- Fixed body of a water swivel that carries a rotor at 220 rpm and brakes it in oil.
- Datum: rear face; distances run forward.
- Rear: a gland plate, 36 across where it bears and with a 4 mm drain slot across that face, pushes with 12.6 kN. An inlet cap, M64 × 1.5 with a 40 mm bore behind, pulls back with 15.4 kN; its mouth ends at 43.5.
- Shaft: 12 mm through the rear, oil seal 12 × 22 × 7; bearing 47 × 12 from 15, free to float endwise.
- Brake drum: 59.6 across, from 51 to 95; oil gap 0.2.
- Front: a cover with a 60 mm spigot, 8 long, closes it at 105 with twelve M4 screws on 69; the shaft pushes it off with 2.8 kN.
- A strap 12 wide, 78 inside, holds it at 86.
- Oil is filled from below at 57.
- Sewage; 30 a year.

The 0.2 mm oil gap only stays even if the brake bore runs true to the bearing. So the inside steps down from the front, 60, 52, 47, 38, and one chucking turns both seats. It is turned from 316 bar, which stands sewage.

The bearing's shoulder lies 0.3 mm behind its ring, for the float. The wall behind it closes to 14 mm round the shaft, and the oil seal sits in a 22 mm seat from the rear.

The gland bears on a nose just under 40 mm across: 12.6 kN over about 560 mm² is 22 MPa. The M64 thread follows, with a relief groove before the 80 mm body. That shoulder is at 44, so the cap clamps the gland and never the shoulder.

Outside 80 and bore 60 leave a 10 mm wall for the M4 threads. A groove 12.4 wide keeps the strap from sliding along. The filler is M8 × 1 in a flat spot face.

The part in build123d (millimetres):

```python
"""Swivel housing. Z runs forward from the rear face; X points up."""

import math
from build123d import *

EDGE = 0.5  # chamfer of turned edges
RIM_BREAK = 0.2  # chamfer on the rims of grooves that a hand meets
M4 = (4, 0.7, 3.3)
M8_FINE = (8, 1, 7)
M64_FINE = (64, 1.5, 62.5)
B6005 = (25, 47, 12, 32)
SADDLE_X = (149, 216)
STRAP_W = 12
STRAP_SEAT_D, STRAP_SEAT_W = 78, STRAP_W + 0.4  # groove under the strap, which keeps it from sliding along
SWIVEL_D = 80
CAP_X = 93
GLAND_AT = 23
GLAND_D = 40
GLAND_L = 14
SLIP = 0.05  # off a spigot's diameter
REAR_SEAL = (12, 22, 7)
REAR_SEAT_L = 7.5
LEAD_IN = 20
SEAT_MOUTH = 0.7
GLAND_X = CAP_X + GLAND_AT
HOUSING_X, HOUSING_L = GLAND_X + GLAND_L, 105
HOUSING_NOSE_L, HOUSING_SPIGOT_D, HOUSING_THREAD_Z, HOUSING_SHOULDER_Z = 6.5, 58, 30, 44
HOUSING_RELIEF = (61.5, HOUSING_SHOULDER_Z - 5, HOUSING_SHOULDER_Z)  # root, from, to
HOUSING_RING = (SWIVEL_D - 0.8, 65.5, 66.5)
HOUSING_THROAT_D, HOUSING_WALL_Z, HOUSING_STEP_D, HOUSING_STEP_Z, HOUSING_ROOM_D = 14, 10, 28, 13, 52
SHOULDER_D, REAR_BEARING_AT = 38, 15  # behind the outer ring
END_FLOAT = 0.3  # behind the bearing's outer ring
BRAKE_D = 60
BRAKE_AT = 49
FILLER_AT, FILLER_FACE_D, FILLER_FACE_R = 57, 15, 39  # underneath
COVER_SCREWS = 12
COVER_PCD = 69
COVER_TAP_L = 11
COVER_DRILL_L = 14
X = Vector(1, 0, 0)
UP = (Align.CENTER, Align.CENTER, Align.MIN)
DOWN = (Align.CENTER, Align.CENTER, Align.MAX)


def place(origin, z_dir, x_dir=None):
    return Location(Plane(origin, x_dir=x_dir, z_dir=z_dir))


def contour(*corners, bore=False):
    """A turned contour as (diameter, z) from rear to front; a third number chamfers that corner."""
    face = 1000 if bore else -1000
    path = [(corners[0][0] + face, corners[0][1]), *corners, (corners[-1][0] + face, corners[-1][1])]
    points = []
    for before, (d, z, *size), after in zip(path, path[1:], path[2:]):
        for other in (before, after) if size else ():
            way = Vector((other[0] - d) / 2, other[1] - z).normalized() * size[0]
            points.append((d + 2 * way.X, z + way.Y))
        if not size:
            points.append((d, z))
    return points


def half_section(outside, bore=None, grooves=()):
    """The sketch of a turned piece, to revolve about Z. Grooves are (root diameter, from, to)."""
    bore = bore or [(0, outside[0][1]), (0, outside[-1][1])]
    with BuildSketch(Plane.XZ) as section:
        Polygon(*[(d / 2, z) for d, z in outside + bore[::-1]], align=None)
        for root, start, end in grooves:
            with Locations((root / 2, start)):
                Rectangle(SWIVEL_D, end - start, align=Align.MIN, mode=Mode.SUBTRACT)
    return section.sketch


def groove_rims(piece, d, *grooves):
    """The edges where grooves meet the diameter d."""
    circles = piece.edges().filter_by(GeomType.CIRCLE).filter_by(lambda edge: math.isclose(2 * edge.radius, d))
    return [edge for edge in circles for _, *flanks in grooves for z in flanks if math.isclose(edge.arc_center.Z, z)]


def point_length(d):
    """Of a 140 degree drill."""
    return d / 2 * math.tan(math.radians(20))


def lead_length(step):
    """Of a seal's lead-in that changes a diameter by step."""
    return step / 2 / math.tan(math.radians(LEAD_IN))


def tapped_hole(thread, tap_depth, drill_depth):
    """The room of a tapped hole that goes down from z = 0."""
    d, _, core = thread
    with BuildPart() as hole:
        revolve(half_section([(0, -drill_depth - point_length(core)), (core, -drill_depth), (core, -tap_depth), (d, -tap_depth), (d, 0)]), Axis.Z)
    return hole.part


CAP_SEAT, HOUSING_SEAT = [(STRAP_SEAT_D, z - STRAP_SEAT_W / 2, z + STRAP_SEAT_W / 2) for z in (SADDLE_X[0] - CAP_X, SADDLE_X[1] - HOUSING_X)]
HOUSING_OUTSIDE = contour(
    (GLAND_D - SLIP, 0, 1.5), (GLAND_D - SLIP, HOUSING_NOSE_L), (HOUSING_SPIGOT_D, HOUSING_NOSE_L, 1), (HOUSING_SPIGOT_D, HOUSING_THREAD_Z),
    (M64_FINE[0], HOUSING_THREAD_Z, 1.2), (M64_FINE[0], HOUSING_SHOULDER_Z), (SWIVEL_D, HOUSING_SHOULDER_Z, EDGE), (SWIVEL_D, HOUSING_L, EDGE))
HOUSING_INSIDE = contour(
    (REAR_SEAL[1] + SEAT_MOUTH, 0), (REAR_SEAL[1], lead_length(SEAT_MOUTH)), (REAR_SEAL[1], REAR_SEAT_L), (HOUSING_THROAT_D, REAR_SEAT_L), (HOUSING_THROAT_D, HOUSING_WALL_Z),
    (HOUSING_STEP_D, HOUSING_WALL_Z), (HOUSING_STEP_D, HOUSING_STEP_Z), (SHOULDER_D, HOUSING_STEP_Z), (SHOULDER_D, REAR_BEARING_AT - END_FLOAT),
    (B6005[1], REAR_BEARING_AT - END_FLOAT), (B6005[1], REAR_BEARING_AT + B6005[2]),
    (HOUSING_ROOM_D, REAR_BEARING_AT + B6005[2] + 4), (HOUSING_ROOM_D, BRAKE_AT), (BRAKE_D, BRAKE_AT), (BRAKE_D, HOUSING_L, 1), bore=True)
FILLER = place((-FILLER_FACE_R, 0, FILLER_AT), -X)
COVER_HOLES = [Rot(0, 0, 360 / COVER_SCREWS * (k + 0.5)) * Pos(COVER_PCD / 2, 0, 0) for k in range(COVER_SCREWS)]

with BuildPart() as housing:
    revolve(half_section(HOUSING_OUTSIDE, HOUSING_INSIDE, [HOUSING_RELIEF, HOUSING_RING, HOUSING_SEAT]), Axis.Z)
    chamfer(groove_rims(housing, SWIVEL_D, HOUSING_RING, HOUSING_SEAT), RIM_BREAK)
    with Locations(*[Pos(0, 0, HOUSING_L) * hole for hole in COVER_HOLES]):
        add(tapped_hole(M4, COVER_TAP_L, COVER_DRILL_L), mode=Mode.SUBTRACT)
    with Locations(FILLER):
        Cylinder(FILLER_FACE_D / 2, 2, align=UP, mode=Mode.SUBTRACT)
        Cylinder(M8_FINE[0] / 2, FILLER_FACE_R / 2, align=DOWN, mode=Mode.SUBTRACT)

result = housing.part
```
